Below the slider slot of a foil dispenser's ABS door, a flat bar needs a brushed-metal face that a plastic cutter cap can slide over for 10,000 cuts. With the slot's lower edge at the front plane as datum, the face is to reach 23.5 mm down in a recess 0.5 mm deep and 360.8 mm long; the bar's upper lip ends 9 mm back, or 8.2 mm in its notches, and at the bottom a groove 1.2 mm high runs 2.5 mm back, with slots going on to 4 mm. Lip and groove each have four openings 12.6 mm wide at 115 mm pitch, the room runs from 5 to 40 °C, and 100,000 faces a year are wanted.

Stainless 430, 0.4 mm thick, gives the finish and resists the cap's rubbing. It is punched in brushed coil and roll-formed into a shallow channel 360 mm long and 23.5 mm high.

Both long edges are folded back, so no raw edge meets a finger. The lower fold runs 2.2 mm into its groove; the upper one lines the slot for 6.4 mm. Outside bend radii of 0.8 mm leave one thickness inside.

From each fold, four tongues 11 mm wide carry on through the openings, and their tips are turned toward each other behind the bar. This holds the strip without glue and lets it slide: steel and ABS differ by about 0.25 mm at each end over 20 °C, and the recess leaves 0.4 mm.

The model, in FreeCAD:

```python
"""Foil strip."""

import FreeCAD as App
import Part
from FreeCAD import Vector

FOIL_SLOT, FOIL_EDGE = 72, 43
SLOT_H = 6
MARGIN = 2.5
BAR_DEPTH = 9
SKIN_L = 360
SKIN = 0.4
BEND_R = 0.8
FOLD_BACK = 4
TONGUES, TONGUE_PITCH, TONGUE_W = 4, 115, 11  # on each clinched edge
TONGUE_L, CLINCH, NOTCH, OVER = 2.2, 2.8, 0.8, SKIN + 0.05  # a tongue's length to its bend and beyond, and its notch in a rib

FOLD_CLINCH, SLOT_CLINCH = FOLD_BACK + OVER, BAR_DEPTH - NOTCH + OVER
height = FOIL_SLOT - SLOT_H / 2 - FOIL_EDGE - MARGIN
ends = [(FOLD_CLINCH, -height - SKIN), (SLOT_CLINCH, -CLINCH)]  # y of each clinched edge, and the bottom of its gaps
inner_r = BEND_R - SKIN


def bent_line(points, r):
    """Edges through (y, z) points, with each square corner rounded to r."""
    pts = [Vector(-SKIN_L / 2, y, z) for y, z in points]
    edges = []
    start = pts[0]
    for before, corner, after in zip(pts, pts[1:], pts[2:]):
        u = (before - corner).normalize()
        v = (after - corner).normalize()
        centre = corner + (u + v) * r
        a, b = corner + u * r, corner + v * r
        middle = centre + (corner - centre).normalize() * r
        edges.append(Part.LineSegment(start, a).toShape())
        edges.append(Part.Arc(a, middle, b).toShape())
        start = b
    edges.append(Part.LineSegment(start, pts[-1]).toShape())
    return edges


# outer skin, from the fold's tip to the slot's
outer = [
    (FOLD_CLINCH, -height + CLINCH),
    (FOLD_CLINCH, -height),
    (0, -height),
    (0, 0),
    (SLOT_CLINCH, 0),
    (SLOT_CLINCH, -CLINCH),
]
# and back along the inside
inner = [
    (SLOT_CLINCH - SKIN, -CLINCH),
    (SLOT_CLINCH - SKIN, -SKIN),
    (SKIN, -SKIN),
    (SKIN, -height + SKIN),
    (FOLD_CLINCH - SKIN, -height + SKIN),
    (FOLD_CLINCH - SKIN, -height + CLINCH),
]
profile = Part.Wire(
    bent_line(outer, BEND_R)
    + bent_line([outer[-1], inner[0]], 0)
    + bent_line(inner, inner_r)
    + bent_line([inner[-1], outer[0]], 0)
)
part = Part.Face(profile).extrude(Vector(SKIN_L, 0, 0))

for y, z in ends:
    depth = SKIN + CLINCH
    tongues = []
    for i in range(TONGUES):
        x = (i - (TONGUES - 1) / 2) * TONGUE_PITCH
        corner = Vector(x - TONGUE_W / 2, y - TONGUE_L, z)
        tongues.append(Part.makeBox(TONGUE_W, 2 * TONGUE_L, depth, corner))
    gaps = Part.makeBox(SKIN_L, 2 * TONGUE_L, depth, Vector(-SKIN_L / 2, y - TONGUE_L, z)).cut(tongues)
    part = part.cut(gaps)

result = part.removeSplitter()
Part.show(result)
```
